Four carbon rods, 3 mm in diameter, have to be joined in a drone's protective cage. Their axes meet at one point; from there they run along A (-76, 93, -58.5), B (42, -118, -58.5), C (-110, 33, 60) and D (-20, -118, 59), and their ends stay 9.1 to 9.8 mm away from it. A and D are fitted last, when their far nodes are already fixed, so each must enter lengthwise through this joint. A single rod may push or pull with about 125 N. The workshop must be able to replace a broken A or D by hand. Eighty joints a year go into craft that fly in damp tunnels, where low mass counts.

Four skew directions in one small piece, 80 times a year, point to sintered PA12: the angles cost nothing extra and there is no tool.

The body is a 10 mm ball with one socket per rod. Each socket encloses its rod for at least 13.5 mm, so the glue has 127 mm² and sees 125/127 = 1 MPa. The sockets taper from 7 mm at the ball to 5.2 mm at the mouth, because bending in the joint fades toward the mouth. The 3.3 mm bore leaves room for epoxy, and a small lead-in at the mouth helps B and C start; A and D enter from behind, where the bore has none.

B and C have blind bores that stop the rods at the right depth. The bores for A and D run on through the ball and out behind it. A closing rod slides in that way, and a broken one is drilled out along the same line.

CAD program (CadQuery, mm):

```python
"""Corner node left."""

import itertools
import math
import cadquery as cq

NODES = {"crown": (0, 0, 197), "ridge": (183, 0, 146), "shoulder": (93, 151, 147), "flank": (0, 216, 89),
         "corner": (203, 118, 87), "side": (127, 211, 28.5), "nose": (245, 0, 28.5)}
ROD_STEP = 5
ROD_PLAY = 0.5
SOCKET_BORE = 3.3
NODE_R, SOCKET_D, SOCKET_TIP = 5, 7, 5.2
SOCKET_FLOOR, SOCKET_DEPTH = 8, 14  # the least floor, from a node's centre
CLOSERS = {"Eave rod": "shoulder", "Gable rod": "shoulder", "Ridge rod": "ridge", "Brow rod": "corner", "Corner prop": "corner", "Flank rod": "flank", "Nose rod": "nose"}
STRUTS = {"Shoulder prop": ("side", "shoulder"), "Corner prop": ("side", "corner"), "Ridge prop": ("nose", "ridge"), "Nose post": ("nose", "nose"),
          "Flank rod": ("side", "flank"), "Nose rod": ("nose", "corner"), "Gable rod": ("shoulder", "flank"), "Hatch rod": ("flank", "shoulder"), "Eave rod": ("shoulder", "shoulder"),
          "Hip rod": ("shoulder", "corner"), "Ridge rod": ("ridge", "shoulder"), "Brow rod": ("ridge", "corner"),
          "Crown rod": ("ridge", "crown"), "Crown brace": ("shoulder", "crown"), "Base rod": ("ridge", "crown"), "Base brace": ("shoulder", "crown")}


def far_below(point):
    return point[1] > 0 > point[2]


def spans(rod):
    """The two nodes of each copy of a rod, from the cage's middle."""
    first, second = STRUTS[rod]
    across = (1, 1, 1) if first != second else (1, 1, -1) if first == "nose" else (-1, 1, 1)
    halves = (1,) if rod.startswith("Crown") else (-1,) if rod.startswith("Base") else (1, -1)
    found = []
    for k, j, i in itertools.product(halves, (1, -1), (1, -1)):
        a = tuple(s * v for s, v in zip((i, j, k), NODES[first]))
        b = tuple(s * t * v for s, t, v in zip((i, j, k), across, NODES[second]))
        if (a, b) not in found and (b, a) not in found:
            found.append((a, b))
    return [(a, b) for a, b in found if {first, second} != {"shoulder", "flank"} or far_below(a) == (rod == "Hatch rod")]


def rod_frame(a, b):
    """About node a as the origin: z toward node b, x out of the cage."""
    a, b = cq.Vector(*a), cq.Vector(*b)
    along, middle = (b - a).normalized(), (a + b) * 0.5
    out = cq.Vector(middle.x / NODES["nose"][0] ** 2, middle.y / NODES["flank"][1] ** 2, middle.z / NODES["crown"][2] ** 2).normalized()
    return cq.Plane(origin=(0, 0, 0), xDir=out - along * out.dot(along), normal=along)


def full_length(rod):
    return int((math.dist(*spans(rod)[0]) - 2 * (SOCKET_FLOOR + ROD_PLAY)) // ROD_STEP * ROD_STEP)


def socket_floor(rod):
    return (math.dist(*spans(rod)[0]) - full_length(rod)) / 2 - ROD_PLAY


def arms(point):
    """Each rod at a node, with its frame there."""
    return [(rod, rod_frame(*pair)) for rod in STRUTS for a, b in spans(rod) for pair in ((a, b), (b, a)) if pair[0] == point]


def socket(frame, start, end, root=SOCKET_D, tip=SOCKET_TIP):
    sleeve = cq.Solid.makeCone(root / 2, tip / 2, end - start, pnt=cq.Vector(0, 0, start))
    return sleeve.moved(frame.location)


def rod_seat(frame, start, end):
    """The bore for a rod's end, with its lead-in."""
    bore = SOCKET_BORE / 2
    seat = (
        cq.Workplane("XZ")
        .polyline([(0, start), (bore, start), (bore, end - 0.5), (bore + 0.3, end + 0.1), (0, end + 0.1)])
        .close()
        .revolve(360, (0, 0, 0), (0, 1, 0))
    )
    return seat.val().moved(frame.location)


node = "corner"
point = NODES[node]

sockets = [(frame, socket_floor(rod), CLOSERS.get(rod) == node) for rod, frame in arms(point)]
ball = (
    cq.Workplane("XY")
    .sphere(NODE_R)
    .rotate((0, 0, 0), (0, 1, 0), 30)
    .rotate((0, 0, 0), (1, 0, 0), 20)
)
for frame, floor, _ in sockets:
    ball = ball.union(cq.Workplane(obj=socket(frame, 1, floor + SOCKET_DEPTH)))
for frame, floor, through in sockets:
    ball = ball.cut(cq.Workplane(obj=rod_seat(frame, -SOCKET_DEPTH if through else floor, floor + SOCKET_DEPTH)))

result = ball
```
